- Job: carry light from LEDs on a circuit board out through the nose of a sealed motor housing, as a drone's navigation lamp.
- Datum: the motor's axis, x outward; heights from the housing's sealing face, which looks down.
- LEDs: on the edge of a board that ends at x = 31.6, 22 mm wide, between heights 1 and 2.6; they shine outward.
- Nose: rounded at radius 47.
- Housing and lid share an opening 32.4 mm wide from x = 37.3 outward, with rounded side pockets 37.4 mm across up to x = 41.7. It runs from height −7.5 to 4.5.
- In the housing only, a way 24 mm wide leads from the opening in to the board.
- A flat gasket lies between housing and lid and must be squeezed without a break across that way.
- Rain, spray and hose water. 800 a year.

The lens has two jobs: to guide light, and to complete the sealing face where the light's way cuts through it.

It is laser-cut from 12 mm acrylic, standing the full height of the opening. The laser leaves the cut edge polished, and that edge, curved at radius 47, is the window. No mould and no polishing are needed.

The window is 32 mm wide. Two rounded ears, 37 mm across, sit in the side pockets, so the lens can't come out forward. There is 0.2 mm of play all round for adhesive.

A foot 23.6 mm wide reaches in to x = 32.2, 0.6 mm from the board, and catches the light at its source. A milled step takes a nominal 7.5 mm off below it. The foot is then 4.5 mm thick, and its underside lies flush with the sealing face, so the gasket is pressed there as it is elsewhere. The 4.5 mm must be measured from the lens's top face, which bears on the opening's roof, and not left over from a cut 7.5 mm deep: 12 mm sheet can be off by more than 0.5 mm, and the gasket, 1 mm thick in a 0.8 mm gap, is squeezed by only 0.2 mm.

The part in CadQuery (millimetres):

```python
"""Pod lens. Bonded into the pod with its foot flush with the sealing face, so that the gasket is squeezed all round.

The pod is the motor housing. The lens is drawn from its underside: z = 0 lies 7.5 below the sealing face.
POD_BOTTOM (the sealing face) and LID_BOTTOM count from the axis of the drone's arm; only their difference is used.
"""

import cadquery as cq

POD_BOTTOM = -6.5
NOSE_R = 47
LENS_W, LENS_T, LENS_FROM, LENS_EAR_TO, LENS_EAR_W = 32, 12, 37.5, 41.5, 37
LENS_PLAY = 0.2
LENS_FOOT_FROM, LAMP_WAY_W = 32.2, 24  # the lens's foot leads the light out, and closes the pod's sealing face
LID_BOTTOM = -14


def lens_outline():
    """The lens's window, with two ears that keep it in."""
    window = (
        cq.Workplane("XY", origin=(LENS_FROM, 0, 0))
        .box(NOSE_R, LENS_W, LENS_T, centered=(False, True, False))
    )
    ears = (
        cq.Workplane("XY", origin=((LENS_FROM + LENS_EAR_TO) / 2, 0, 0))
        .slot2D(LENS_EAR_W, LENS_EAR_TO - LENS_FROM, 90)
        .extrude(LENS_T)
    )
    return window.union(ears)


LENS_STEP = POD_BOTTOM - LID_BOTTOM

foot = (
    cq.Workplane("XY", origin=(LENS_FOOT_FROM, 0, LENS_STEP))
    .box(NOSE_R, LAMP_WAY_W - 2 * LENS_PLAY, LENS_T - LENS_STEP, centered=(False, True, False))
)
nose = cq.Workplane("XY").circle(NOSE_R).extrude(LENS_T)

lens = lens_outline().union(foot).intersect(nose)

result = lens
```
